This part joins a grinder's workhead to its base and lets it swivel all round and tilt 25° one way and 20° the other, 200 a year. From the swivel axis at the base's top face, the base has a 40 mm socket 7 deep and an M12 thread on the axis; a scale ring, 80 bore, 94 outside and 12 high, turns with this part on that face. The workhead's flat side stands 37.5 behind the axis and has a 50 mm trunnion, 92 up and 22.5 long, pointing forward to a motor carrier that turns with it, and two M10 threads at 40 mm radius, 40° either side of the top; at 12 kN a screw they must hold 45 N m, and the tilt must be readable to 2°.

An upright web takes the tilt and a round foot the swivel. The shape is thick, ribless and needs damping, so it is cast in grey iron and machined where it mates.

The web is 22 mm thick, 0.5 less than the trunnion's length, so the motor carrier turns free of it. Two arc slots 11 mm wide let the clamp screws move with the tilt, and their ends are its stops. Two screws hold 2 × 12,000 × 0.15 × 0.04 = 144 N m, three times the need.

The web's head is 110 mm wide and round about the tilt axis. That leaves 9.5 mm of iron both inside and outside the slots. Its rim carries the scale, a line every 2°.

Below, a 6 mm spigot centres the foot in the base, and a seat of 80.07 mm grips the scale ring. The swivel screw's head is sunk in a 22 mm counterbore.

The model, in CadQuery:

```python
"""Workhead bracket. The body's trunnion passes through its web, and two screws in arc slots clamp the tilt.
The origin is on the swivel axis, 38 below the base's top face; y points back and z up."""

import math
import cadquery as cq

DRAFT = 0.02
COVE = 3
CAST_STOCK = 3
TICK_D, TICK_DEPTH, TICK_L = 1.5, 0.15, (4, 7)  # on a rim the ticks are shallow flutes
CENTRE_AT = (107.5, 130)  # y, z of the line of centres
WORK_RING_Z = (38, 50)
BRACKET_W, BRACKET_TOP, BRACKET_NOSE, BRACKET_WEB, BRACKET_FACE = 110, 59, 44, 15.5, 37.5
WORK_RING_BORE, WORK_SPIGOTS, WORK_SPIGOT_H, WORK_SWIVEL_SEAT = 80, (40, 50), 6, (22, 46)
WORK_TILT, WORK_TILT_R, WORK_TILT_BOLTS = (-25, 20), 40, (50, 130)  # the workhead's +x end up and down; radius and angles of the clamp screws
WORK_TILT_TICKS = range(-30, 31, 2)
SIDES = (-1, 1)


def polar(radius, angle, centre=(0, 0)):
    return centre[0] + radius * math.cos(math.radians(angle)), centre[1] + radius * math.sin(math.radians(angle))


def hull(plane, a, ra, b, rb):
    """Two circles and what lies between their common tangents."""
    heading = math.degrees(math.atan2(b[1] - a[1], b[0] - a[0]))
    flank = math.degrees(math.acos((ra - rb) / math.dist(a, b)))
    a1, a2, b1, b2 = (polar(r, heading + s * flank, c) for c, r in ((a, ra), (b, rb)) for s in SIDES)
    return (
        plane.moveTo(*a1)
        .lineTo(*b1)
        .threePointArc(polar(rb, heading, b), b2)
        .lineTo(*a2)
        .threePointArc(polar(ra, heading + 180, a), a1)
        .close()
    )


def arc_slot(plane, radius, start, end, width, centre):
    """A slot along an arc, with round ends."""
    w, middle = width / 2, (start + end) / 2
    return (
        plane.moveTo(*polar(radius + w, start, centre))
        .threePointArc(polar(radius + w, middle, centre), polar(radius + w, end, centre))
        .threePointArc(polar(w, end + 90, polar(radius, end, centre)), polar(radius - w, end, centre))
        .threePointArc(polar(radius - w, middle, centre), polar(radius - w, start, centre))
        .threePointArc(polar(w, start - 90, polar(radius, start, centre)), polar(radius + w, start, centre))
        .close()
    )


CLEAR = {10: 11, 12: 13.5}

z, (face, sole), half, spigot = CENTRE_AT[1], WORK_RING_Z, BRACKET_W / 2, WORK_SPIGOTS[0] / 2 - 0.03
seat, play = WORK_RING_BORE / 2 + 0.035, math.degrees((CLEAR[10] - 10) / 2 / WORK_TILT_R)
cast_web, top = BRACKET_WEB - CAST_STOCK, z + half + CAST_STOCK + 1

# Foot and web, with the cast cove between them
bracket = (
    cq.Workplane("YZ")
    .polyline([
        (-half, sole), (half, sole), (half, top),
        (cast_web + 1, top), (cast_web - 1.6, BRACKET_TOP), (-half, BRACKET_TOP),
    ])
    .close()
    .extrude(BRACKET_W, both=True)
    .edges(cq.selectors.NearestToPointSelector((0, cast_web - 1.6, BRACKET_TOP)))
    .fillet(COVE)
)

# Drafted nose
nose_plane = cq.Workplane("XY", origin=(0, 0, sole - CAST_STOCK))
nose = hull(nose_plane, (0, 0), BRACKET_NOSE, (0, 60), 2 * BRACKET_NOSE).extrude(
    2 * z - sole + CAST_STOCK, taper=math.degrees(math.atan(DRAFT))
)
bracket = bracket.intersect(nose)

# Swivel seat and spigot
swivel = (
    cq.Workplane("XZ")
    .polyline([
        (0, face - WORK_SPIGOT_H),
        (spigot - 1, face - WORK_SPIGOT_H), (spigot, face - WORK_SPIGOT_H + 1), (spigot, face),
        (seat - 0.8, face), (seat, face + 0.8), (seat, sole),
        (0, sole),
    ])
    .close()
    .revolve(360, (0, 0, 0), (0, 1, 0))
)
bracket = bracket.union(swivel)

# Rear face, against the workhead, and round top
front = cq.Workplane("XZ", origin=(0, BRACKET_FACE, 0))
bracket = bracket.intersect(
    front.center(0, z / 2).slot2D(z + BRACKET_W, BRACKET_W, 90).extrude(BRACKET_FACE + BRACKET_W)
)

# Machined front of the web
bracket = bracket.cut(
    cq.Workplane("XY", origin=(0, BRACKET_WEB / 2, BRACKET_TOP + 2))
    .rect(2 * BRACKET_W, BRACKET_WEB)
    .extrude(2 * z - BRACKET_TOP - 2)
)

# Tilt scale
for length, angles in zip(TICK_L, (WORK_TILT_TICKS, WORK_TILT_TICKS[::5])):
    places = [polar(half + TICK_D / 2 - TICK_DEPTH, 90 + angle, (0, z)) for angle in angles]
    bracket = bracket.cut(front.pushPoints(places).circle(TICK_D / 2).extrude(length))

# Swivel bolt and its seat
bracket = bracket.cut(
    cq.Workplane("XY", origin=(0, 0, face - WORK_SPIGOT_H))
    .circle(CLEAR[12] / 2)
    .extrude(BRACKET_TOP - face + WORK_SPIGOT_H)
)
bracket = bracket.cut(
    cq.Workplane("XY", origin=(0, 0, WORK_SWIVEL_SEAT[1]))
    .circle(WORK_SWIVEL_SEAT[0] / 2)
    .extrude(z - WORK_SWIVEL_SEAT[1])
)

# Trunnion bore and clamp slots
web = BRACKET_FACE - BRACKET_WEB
bracket = bracket.cut(front.moveTo(0, z).circle(WORK_SPIGOTS[1] / 2).extrude(web))
for angle in WORK_TILT_BOLTS:
    start, end = angle - WORK_TILT[1] + play, angle - WORK_TILT[0] - play
    bracket = bracket.cut(arc_slot(front, WORK_TILT_R, start, end, CLEAR[10], (0, z)).extrude(web))

result = bracket
```
